Two opposite layshafts share the load in the gear case of a 2 t hand chain hoist. Design the shaft that serves both: it takes torque from a fast gear and drives the load gear.

All lengths run backward from the front bush's flange face.

- Bushes: bore 12 mm, 7 mm long, PTFE lined. The back one's flange face is at 46 mm; a closed floor follows at 53 mm. In front, a fixed chain guide stands 8.3 mm ahead of the datum.
- Load gear: 37 teeth, module 2, 20 degrees, no profile shift, at 46 mm centres, teeth from 4.1 to 34.6 mm. Your shaft turns 4.625 times for each of its turns.
- Fast gear: 10 mm wide, slid on from the back, next to the back bush. Its bore will be cut to suit you, but it must stay timed to your teeth.

The overload limiter allows 30 N m x 8 / 2 = 120 N m per shaft, at about 10 rpm. Grease is for life. We need 8,000 a year.

The ratio of 4.625 against 37 teeth asks for eight teeth. Standard centres would be 45 mm; a profile shift of 0.5 opens them to about 46 mm and thickens the tooth roots. At full height, 22 mm across, such teeth would end almost in a point, so I stop them at 21.4 mm, where the tips are still 0.66 mm wide.

The same teeth run on to the back and carry the fast gear. Over the last 10.1 mm they are turned down to 18.5 mm. This times the gear without a key, and the step keeps it against the back bush.

Both journals are 11.96 mm, thinner than the 13 mm tooth root, so the hob runs off freely and the gear slides on. The shoulders leave 0.3 mm to each bush flange.

At 120 N m the teeth push with 120 / 0.0082 = 14.6 kN. Hence 16MnCr5, turned from bar, hobbed and case hardened. The journals are ground to suit the lined bushes.

CAD program (build123d, mm):

```python
"""Pinion shaft. z runs forward along its axis; the front bush's flange face, from which the brief measures backward, is at z = -28."""

import math
from build123d import *

BODY_DEPTH = 194
CAP_FRONT = 111
PLATE_IN, PLATE_T = 21, 6  # the plate that holds the front bush begins 21 behind z = 0 and is 6 thick
PLATE_OUT = PLATE_IN + PLATE_T


def polar(r, degrees):
    return Vector(r, 0).rotate(Axis.Z, degrees)


PRESSURE_ANGLE, BACKLASH, PINION_TEETH, PINION_SHIFT = 20, 0.08, 8, 0.5
FAST_W = 10
SLOW_MODULE = 2
SLOW_PINION_D = 21.4
SPLINE_D = 18.5
BUSH = (12, 14, 20, 7)
BUSH_FLANGE = 1
CASE_T = 2
CASE_FLOOR = CAP_FRONT - BODY_DEPTH + CASE_T
BUSH_Z, SHAFT_BACK = CASE_FLOOR + PLATE_T, CASE_FLOOR + 0.8
FAST_Z = BUSH_Z + BUSH_FLANGE + 0.3
PINION_FRONT = -PLATE_OUT - BUSH_FLANGE - 0.3
PINION_END = -PLATE_IN + 0.5


def turned(*section):
    """A round body from the corners of its section: (diameter, z), with a chamfer or, negative, a radius as a third size."""
    with BuildPart() as body:
        with BuildSketch(Plane.XZ) as half:
            Polygon(*[(d / 2, z) for d, z, *_ in section], align=None)
            for d, z, size in (corner for corner in section if len(corner) == 3):
                (chamfer if size > 0 else fillet)(half.vertices().sort_by_distance((d / 2, z))[0], abs(size))
        revolve(axis=Axis.Z)
    return body.part


def flank(module, teeth, shift, tip_d, play=-BACKLASH):
    """Points (radius, degrees from the tooth's middle) up one involute flank, from the root to the tip."""
    def involute(angle):
        return math.tan(angle) - angle

    alpha, pitch = math.radians(PRESSURE_ANGLE), module * teeth / 2
    base, root = pitch * math.cos(alpha), pitch + (shift - 1.25) * module
    half = (module * (math.pi / 2 + 2 * shift * math.tan(alpha)) + play) / (2 * pitch) + involute(alpha)
    start = max(base, root)
    radii = [root] * (root < base) + [start + (tip_d / 2 - start) * (step / 5) ** 1.5 for step in range(6)]
    return [(r, math.degrees(half - involute(math.acos(min(base / r, 1))))) for r in radii]


def tooth_gaps(module, teeth, shift, tip_d):
    """What the hob takes out; a tooth stands on +x."""
    points, step = flank(module, teeth, shift, tip_d + 0.1), 360 / teeth
    with BuildSketch() as gap:
        with BuildLine():
            sides = [[polar(r, angle) for r, angle in points], [polar(r, step - angle) for r, angle in points]]
            for side in sides:
                Spline(side[-6:])
                if len(side) > 6:
                    Line(side[:2])
            ThreePointArc(sides[0][0], polar(points[0][0], step / 2), sides[1][0])
            Polyline(sides[0][-1], polar(tip_d / 2 + 2 * module, step / 2), sides[1][-1])
        make_face()
    return [gap.face().rotate(Axis.Z, tooth * step) for tooth in range(teeth)]


def pinion_shaft_blank():
    journal, shoulder = BUSH[0] - 0.04, FAST_Z + FAST_W + 0.1
    return turned((0, SHAFT_BACK), (journal, SHAFT_BACK, 0.5), (journal, FAST_Z), (SPLINE_D, FAST_Z, 0.5), (SPLINE_D, shoulder),
                  (SLOW_PINION_D, shoulder), (SLOW_PINION_D, PINION_FRONT, 0.5), (journal, PINION_FRONT), (journal, PINION_END, 0.5), (0, PINION_END))


with BuildPart() as shaft:
    add(pinion_shaft_blank())
    with BuildSketch(Plane.XY.offset(FAST_Z)):
        add(tooth_gaps(SLOW_MODULE, PINION_TEETH, PINION_SHIFT, SLOW_PINION_D))
    extrude(amount=-PLATE_OUT - FAST_Z, mode=Mode.SUBTRACT)

result = shaft.part
```
